The signal lead of a 750 W servo motor leaves through the top of its encoder cover, and needs a small housing there that seals it and takes its pull. Put the datum midway between the cover's two M2 threads, which lie at (5.7, 4.2) and (-5.7, -4.2); y points rearward, x to the right seen from above with the rear uppermost.

Eight thin cores come up through a 4.5 mm hole at (0.9, -1.2). The lead is 4 mm thick and has a soft grommet moulded on, 4.8 mm long: an arch of 2.6 mm radius on a flat foot 6.4 mm wide, its centre 3.3 mm above the seal. It sits at (-3.7, 5.2), pointing rearward and 35° toward -x.

The cover's front edge is at y = -7.2. The power lead's hood has a corner at (-10.2, -4.8), and its side runs from there to (-6.6, -10). Stay under 15 mm high. Below goes 1.5 mm sponge, squeezed to 1 mm. IP55; 20,000 a year.

The cores must turn from upright to nearly level in a small space, so the height follows from the lead. A block 17 x 14 mm at the foot and 8 mm high, with a snout along the lead, covers the grommet and leaves a room of 6.4 x 7.5 mm over the wire hole, under a 1 mm roof.

It is moulded in PBT-GF30 V0 and open below, so it drops over a lead that is already plugged in. Two walls of 1.2 mm hold the grommet's ends, and the seat squeezes its arch by 0.1 mm. The mouth reaches 10 mm from the datum along the lead.

The screws sit in notches at two opposite corners, on ears 5.6 mm high. Feet under those corners reach 1 mm down to the cover and fix the sponge's squeeze. Three small cored pockets, 5.8 mm deep, thin solid places that would otherwise sink. Between the room and the +x side, round (6.3, 0.2), the plastic would be over 4 mm thick; the pocket there, of 0.9 mm radius at the foot, leaves walls of 1.2 mm to the room and 1.3 mm to the side.

The model, in build123d:

```python
"""Large encoder outlet. x and y are the brief's; z = 0 is the top of the squeezed sponge, 1 mm above the cover."""

import math
from build123d import *

class Large:
    """750 W, 2.39 N m at 3,000 rpm, 4.4 A."""
    name = "Large"
    side, corner, flange = 80, 7, 7.5
    stand = Location((0, 0, side / 2))
    bolt_circle, bolt_hole, bolt_angles = 90, 7, (45, 135, 225, 315)  # 80 mm servo flange, for M6
    pilot, pilot_high = 70, 3  # h7
    barrel, pad = 39.6, 24  # radius of the round body, half width of its four flats
    lug = pad
    front_end, frame_end, rear_end, length = 15, 106, 115, 145
    seam_at, seam_wide, seam_deep = 22.5, 0.5, 0.25
    shaft, reach, collar = 16, 40, 3.5  # h6
    key, key_long, key_deep = 5, 32.5, 3  # DIN 6885; 30 straight, and the round end
    end_tap, end_tap_deep = 4, 8
    recess, recess_floor = 66, 4
    dish, dish_foot, dish_top, dish_hole, sheet = 47.4, 49, -2.4, 21, 0.8
    plate, crown, crown_high = 65, 42, 0.4
    plate_screw_circle, plate_screw_angles = 56.2, (90, 210, 330)
    hood_at, hood_high, hood_flat = 91, 10.4, 13
    hood_screws, hood_ears = ((8, 19), (-13, 8)), (5.6, 1.6)
    hood_exit = (-10.5, 19)
    outlet_at, outlet_high, outlet_foot, outlet_top, outlet_ear = 123, 8, 17, 16.4, 5.6
    outlet_pockets = [(6.2, -4.8, 1.1), (-6.4, -0.3, 0.9), (6.3, 0.2, 0.9)]
    label_at, label_size = 56, (30, 34)
    cover_notch, cover_wall = 137, 2.8
    gasket, gasket_set, gasket_inset = 1, 0.8, 0.2  # rubber under the cover: free, squeezed, behind the outside
    cover_screw, cover_screws = 3, [(x * 36.2, y * 20.4) for x in (1, -1) for y in (1, -1)]
    cover_notches = cover_screws
    cover_stop, cover_stops = 2.8, [(x * 37.2, y * 16) for x in (1, -1) for y in (1, -1)]
    tie, tie_hole, tie_seat, tie_deep = 4, 4.3, 109.5, 7
    ties = [(x * 20.4, y * 36.3) for x in (1, -1) for y in (1, -1)]
    front_bearing, front_bearing_at = (20, 27, 42, 12), 3  # 6004: bore, inner ring, outside, width
    rear_bearing, rear_bearing_at = (15, 21.4, 35, 11), 100  # 6202
    wave, wave_free, preload = (34.6, 29, 0.4, 1.7), 3, 60  # outside, inside, sheet, working height; free height; newtons
    circlip = (19, 1.2, 4, 2.6, 2, 4, 3.6)  # DIN 471: groove, thickness, lug, back, hole, lug width, gap
    nose, nose_at, lip, shim, holding, holding_thick = 45, 0.8, 36, 0.2, 66, 3
    spigot, rear_spigot, pocket, pocket_floor, seat = 3, 2, (21.5, 35.5), 110, 117
    shoulders = (25, 19, 7)  # for the front bearing, the rear bearing and the encoder's hub
    neck, o_ring, sealed = 75, 74, 79.4  # the frame's bore ahead of the stack, its seal, and the recess in its rear face
    rebate = 28  # width over which that recess runs up to the hood's gasket
    stator, shrink_fit, bore, stack_at, sheets = 76, 0.09, 35.4, 26, 130
    tooth, shoe, yoke, opening, tip = 5.5, 19.8, 33.6, 2.4, 0.8
    rotor, magnet, magnets, wrap = 33.6, 3, 2, 0.2
    liner, wedge, coil_at = 0.25, 0.35, 20.2
    wire, turns, lane = 0.63, 72, 1.8  # laid in layers, the wire fills 67% of the room beside the needle's lane; 0.63 ohm a phase
    cap, rim, rim_high, insulator, gate_pocket = 1.2, 1.4, 5, 7, 6
    pin, pin_circle, pin_boss, pin_deep, pin_long = 1, 71.2, 3.2, 3, 7.2
    board, board_hole, tab_at, pad_high, notch, notch_play = 1.6, 46, 3, 5.5, 12.2, 4
    lead, core_size, amps = 5.7, "0.5", 4.4
    phase_tail, earth_tail, encoder_tail = 13, 12, 55  # cores beyond the jackets
    earth_screw, earth_at = 2.5, (6, 11.7)
    earth_spot, earth_sunk, earth_washer = 6, 0.15, (2.7, 5.5, 0.4)  # the lug's bare seat; DIN 6798 A


class Small:
    """30 W, 0.095 N m at 3,000 rpm, 0.42 A."""
    name = "Small"
    side, corner, flange = 40, 3.5, 5
    stand = Location((72, -2, side / 2), (0, 0, 3))
    bolt_circle, bolt_hole, bolt_angles = 46, 4.3, (45, 225)  # 40 mm servo flange, for M4
    pilot, pilot_high = 30, 2.5  # h7
    relief, pad, lug = 22, 11.8, 12.5  # radius of the two round corners; how far the top flat reaches over one, on the frame and behind it
    front_end, frame_end, rear_end, length = 7, 32, 37, 69.5
    shaft, reach, collar = 6, 25, 3  # h6
    key, key_long, key_deep = 2, 15, 1.2  # DIN 6885; 14 straight, and the round end
    end_tap, end_tap_deep, end_sink = 2.5, 5, 3.2
    ring, ring_pitch, ring_hole = 26, 0.5, 11.5
    spanner_circle, spanner_hole, spanner_deep, spanner_angles = 21.8, 1.8, 1.1, (-7, 173)
    hood_at, hood_high, hood_flat = 25, 8.2, 15
    hood_screws, hood_ears = ((12.7, 9.5), (-10.2, 9.9)), (1.6, 1.6)
    hood_bay, hood_exit = 4.4, (-6.3, 19)  # the far screw stands in a bay, clear of the mounting screw's way
    outlet_at, outlet_high, outlet_foot, outlet_top, outlet_ear = 62, 6.8, 24, 19, 3.2
    outlet_pockets = [(7.6, -3.9, 2), (8.4, 0, 1), (-8.2, 0.8, 1.8)]
    label_at, label_size = 15.5, (20, 12)
    cover_notch, cover_wall = 63, 1.5
    outlet_rib, outlet_pilot_deep = (4.4, 8.3), 5.9  # the outlet's screws end blind in two ribs
    gasket, gasket_set, gasket_inset = 1.5, 1, 0  # sponge, which the plastic cover squeezes without warping
    cover_screw, cover_screws = 2, [(-16.6, 16.6), (16.6, -16.6)]
    cover_notches = [(-16.6, 9), (16.6, -9)]
    cover_stop, cover_stops = 1.5, [(-12.8, 18.6), (12.8, -18.6), (-18.6, 7.8), (18.6, -7.8)]
    tie, tie_hole, tie_seat, tie_deep = 2.5, 2.8, 33.5, 4.3
    ties = [(-16.3, 12.1), (16.3, -12.1)]
    front_bearing, front_bearing_at = (8, 12.5, 22, 7), 0  # 608
    rear_bearing, rear_bearing_at = (6, 10.2, 19, 6), 30  # 626
    wave, wave_free, preload = (18.6, 15.3, 0.25, 1), 1.6, 25
    circlip = (7.6, 0.8, 3.2, 1.5, 1.2, 2.4, 1.8)
    lip, ring_relief = 18, 1.1
    spigot, rear_spigot, pocket, pocket_floor, seat = 2, 1.5, (11.5, 15.6), 34.5, 38.5
    shoulders = (10.5, 8.5, 5.8)
    neck, o_ring, sealed = 34.4, 34, 38.6
    rebate = 24
    stator, shrink_fit, bore, stack_at, sheets = 35, 0.06, 19.4, 12.8, 23
    tooth, shoe, yoke, opening, tip = 2.5, 10.8, 15.3, 1.4, 0.55
    rotor, magnet, magnets, wrap = 18.5, 2, 1, 0.1
    liner, wedge, coil_at = 0.125, 0.25, 11.15
    wire, turns, lane = 0.106, 300, 0.7  # 59% fill, 21.7 ohm a phase
    cap, rim, rim_high, insulator, gate_pocket = 0.8, 0.9, 2.6, 3.2, 2
    pin, pin_circle, pin_boss, pin_deep, pin_long = 0.6, 32.5, 2.1, 1.6, 3.6
    board, board_hole, tab_at, pad_high, notch, notch_play = 1, 22.5, 0, 4.8, 14.2, 1.1
    lead, core_size, amps = 4.8, "0.25", 0.42
    phase_tail, earth_tail, encoder_tail = 16, 9.3, 55
    earth_screw, earth_at, earth_tap_deep, hood_tap_deep, tie_well = 2, (6.3, 9.5), 3.7, 4.3, 4.8
    earth_spot, earth_sunk, earth_washer = 5.4, 0.3, (2.2, 4.5, 0.3)


LAMINATION = 0.5
DRAFT = 1.2
CORE_DRAFT = 3
SPONGE_SET = 1
OUTLET_LONG, OUTLET_SCREWS = 14, ((5.7, 4.2), (-5.7, -4.2))
EXIT = 35  # degrees off the y axis at which the lead leaves, toward -x
SNOUT_SLOPE = 10
SHUT_OFF = 3
OUTLET_SNOUT = 10
OUTLET_ROOM = (6.4, 7.5)
SLEEVE, SLEEVE_LONG, SNOUT_WALL, ENCODER_LEAD = 0.5, 4.8, 0.8, 4
SLEEVE_STOP = 1.2
SEAT_LONG = SLEEVE_LONG + 2 * SLEEVE_STOP
for m in (Large, Small):
    m.stack = m.sheets * LAMINATION
    m.stack_end = m.stack_at + m.stack
    m.board_at = m.stack_end + m.insulator
    m.pin_at = m.stack_end + m.rim_high - m.pin_deep
    m.collar_at, m.collar_end = m.stack_end + m.cap, m.pin_at + m.pin_long + 1.2
    m.core = m.rotor - 2 * m.magnet
    m.wave_at = m.rear_bearing_at + m.rear_bearing[3]
    m.bore_floor = m.wave_at + m.wave[3]
    m.cover_at = m.rear_end + m.gasket_set
    m.magnet_long = m.stack / m.magnets
    m.insulator_wide = m.neck - 0.2
UP = (Align.CENTER, Align.CENTER, Align.MIN)
DOWN = (Align.CENTER, Align.CENTER, Align.MAX)
EXIT_WAY = Vector(0, 1).rotate(Axis.Z, EXIT)


def polar(radius, angle):
    return radius * math.cos(math.radians(angle)), radius * math.sin(math.radians(angle))


def lean(depth, degrees=CORE_DRAFT):
    return depth * math.tan(math.radians(degrees))


def level(z):
    return Plane.XY.offset(z)


def profile(*points, plane=Plane.XZ):
    """A closed outline; on the usual plane its points are (radius, z), to be revolved. A third figure rounds that corner."""
    with BuildSketch(plane) as sketch:
        with BuildLine():
            Polyline(*[p[:2] for p in points], close=True)
        make_face()
        for x, y, radius in (p for p in points if len(p) == 3):
            fillet(sketch.vertices().sort_by_distance((x, y))[0], radius)
    return sketch.sketch


def corner_notches(points, floor, radius, high):
    """Rooms for screw heads, open to the corner and upward."""
    top = radius + lean(high, 2)
    with BuildPart() as notches:
        for x, y in points:
            with BuildSketch(Plane((x + math.copysign(6, x), y + math.copysign(6, y), floor + high), z_dir=(0, 0, -1))):
                RectangleRounded(12 + 2 * top, 12 + 2 * top, top)
            extrude(amount=high, taper=2)
    return notches.part


def lead_height(lead):
    return lead / 2 + SLEEVE + SNOUT_WALL


def lead_plane(through, along, lead):
    """Square to a lead, so far along it from a point of the plan."""
    return Plane(Vector(*through, lead_height(lead)) + EXIT_WAY * along, x_dir=Vector(0, 0, 1).cross(EXIT_WAY), z_dir=EXIT_WAY)


def outlet_mouth():
    return lead_plane((0, 0), OUTLET_SNOUT, ENCODER_LEAD).location


def arch_section(lead, radius, slope=SNOUT_SLOPE, z=0):
    """An arch round a lead, on a flat foot."""
    high, (x, y) = lead_height(lead), polar(radius, slope)
    half = x + lean(high + y, slope)
    with BuildSketch(level(z)) as sketch:
        with BuildLine():
            ThreePointArc((x, y), (0, radius), (-x, y))
            Polyline((-x, y), (-half, -high), (half, -high), (x, y))
        make_face()
    return sketch.sketch


def arch(lead, radius, start, end, slope=SNOUT_SLOPE):
    """That arch between two depths behind a mouth, with draft on both ends"""
    high = lead_height(lead)
    fall = lean(3 * high, DRAFT)
    with BuildPart() as body:
        extrude(arch_section(lead, radius, slope, -end), end - start)
        extrude(profile((-high, -end), (2 * high, fall - end), (2 * high, -fall - start), (-high, -start), plane=Plane.YZ), 2 * high, both=True, mode=Mode.INTERSECT)
    return body.part


def lead_seat(lead):
    """Open below, it drops over a grommet: its two walls take pull and push, and its flanks take twist"""
    with BuildPart() as seat:
        add(arch(lead, lead / 2 + SLEEVE, SLEEVE_STOP, SLEEVE_STOP + SLEEVE_LONG))
        add(arch(lead, lead / 2 + 0.05, -3, SEAT_LONG + 1, SHUT_OFF))
    return seat.part


def outlet_room(m):
    with BuildPart() as room:
        with BuildSketch():
            with Locations(EXIT_WAY * (OUTLET_SNOUT - SEAT_LONG - OUTLET_ROOM[1] / 2)):
                RectangleRounded(*OUTLET_ROOM, 0.7, rotation=EXIT)
        extrude(amount=m.outlet_high - 1, taper=DRAFT)
        for x, y, radius in m.outlet_pockets:
            with Locations((x, y)):
                Cone(radius, 0.75 * radius, m.outlet_high - 2.2, align=UP)
    return room.part


def outlet_shell(m):
    with BuildPart() as outlet:
        with BuildSketch():
            RectangleRounded(m.outlet_foot, OUTLET_LONG, 1.3)
        with BuildSketch(level(m.outlet_high)):
            RectangleRounded(m.outlet_top, OUTLET_LONG - 0.4, 1.3)
        loft(ruled=True)
        fillet(outlet.edges().group_by(Axis.Z)[-1], 0.5)
        add(outlet_mouth() * arch(ENCODER_LEAD, lead_height(ENCODER_LEAD), 0, OUTLET_SNOUT))
        add(corner_notches(OUTLET_SCREWS, m.outlet_ear, 2.2, m.outlet_high), mode=Mode.SUBTRACT)
        with BuildSketch():  # feet that set the gasket's squeeze
            with Locations(*[(x + math.copysign(6, x), y + math.copysign(6, y)) for x, y in OUTLET_SCREWS]):
                RectangleRounded(16, 16, 2)
            RectangleRounded(m.outlet_foot, OUTLET_LONG, 1.3, mode=Mode.INTERSECT)
        extrude(amount=-SPONGE_SET)
        add(outlet_room(m), mode=Mode.SUBTRACT)
        with Locations(*OUTLET_SCREWS):
            Cone(2.5 / 2, 2.3 / 2, m.outlet_ear, align=UP, mode=Mode.SUBTRACT)
            Cylinder(2.5 / 2, SPONGE_SET, align=DOWN, mode=Mode.SUBTRACT)
    return outlet.part


MOTORS = (Large, Small)
L, S = MOTORS
m = L

with BuildPart() as outlet:
    add(outlet_shell(m))
    add(outlet_mouth() * lead_seat(ENCODER_LEAD), mode=Mode.SUBTRACT)

result = outlet.part
```
